One end of a fast little pinion shaft runs in the aluminium cover of a servo and needs a bearing there. Depths in mm from the cover's inner face.
- Seat in the cover: 4.0 diameter to depth 2.55, then 3.85 to a flat floor at 3.15.
- Journal: hardened steel, 2.26 diameter, reaching depth 3.0, with a 0.2 chamfer at its end. It enters from the inner side when the cover is lowered on.
- The pinion's end face turns 0.2 short of the cover's inner face and must be kept off the aluminium.
- Load 200 N at stall, for half a second at most; 944 rpm when unloaded.
- Greased once, for life.
- 1,500 a year.

Hardened steel running in aluminium would wear it, so the bearing is phosphor bronze, turned and reamed from bar. At stall the pressure is 200 N / (2.26 × 2.75 mm) = 32 MPa, and only briefly.

The outside is 4.02 mm, a 0.02 mm press in the seat. The bore is reamed to 2.3 mm; it closes a little when pressed in, leaving the journal about 0.03 mm of play on the diameter.

A length of 3.3 mm makes the bush stand 0.15 mm out of the cover. The pinion's end then meets bronze, after 0.05 mm of play, and never the aluminium.

The seat narrows to 3.85 mm near its floor. The leading end therefore tapers over 0.9 mm and measures 3.82 mm where it passes that step, so the bush stops on the floor and its height is certain. A 0.2 mm chamfer at the bore's open end guides the journal in.

The model, in CadQuery:

```python
"""Cover bush, standing on its leading end: z = 0 lies on the seat's floor, at depth 3.15, and z = 3.3 is the end that stands out of the cover."""

import cadquery as cq

EDGE = 0.2  # broken edges
LEAD = 0.3  # taken off the radius at the tip of the outer taper
JOURNAL_BORE = 2.3
PRESS = 0.02
COVER_BUSH_D = 4
INSERT_L = 3.3
INSERT_TAPER_L = 0.9  # the lead-in clears the step of the reamed seat, so that the insert stops on its floor

d = COVER_BUSH_D
bore = JOURNAL_BORE

r = (d + PRESS) / 2
result = (
    cq.Workplane("XZ")
    .polyline(
        [
            (bore / 2, 0),
            (r - LEAD, 0),
            (r, INSERT_TAPER_L),
            (r, INSERT_L - EDGE),
            (r - EDGE, INSERT_L),
            (bore / 2 + EDGE, INSERT_L),
            (bore / 2, INSERT_L - EDGE),
        ]
    )
    .close()
    .revolve(360, (0, 0, 0), (0, 1, 0))
)
```
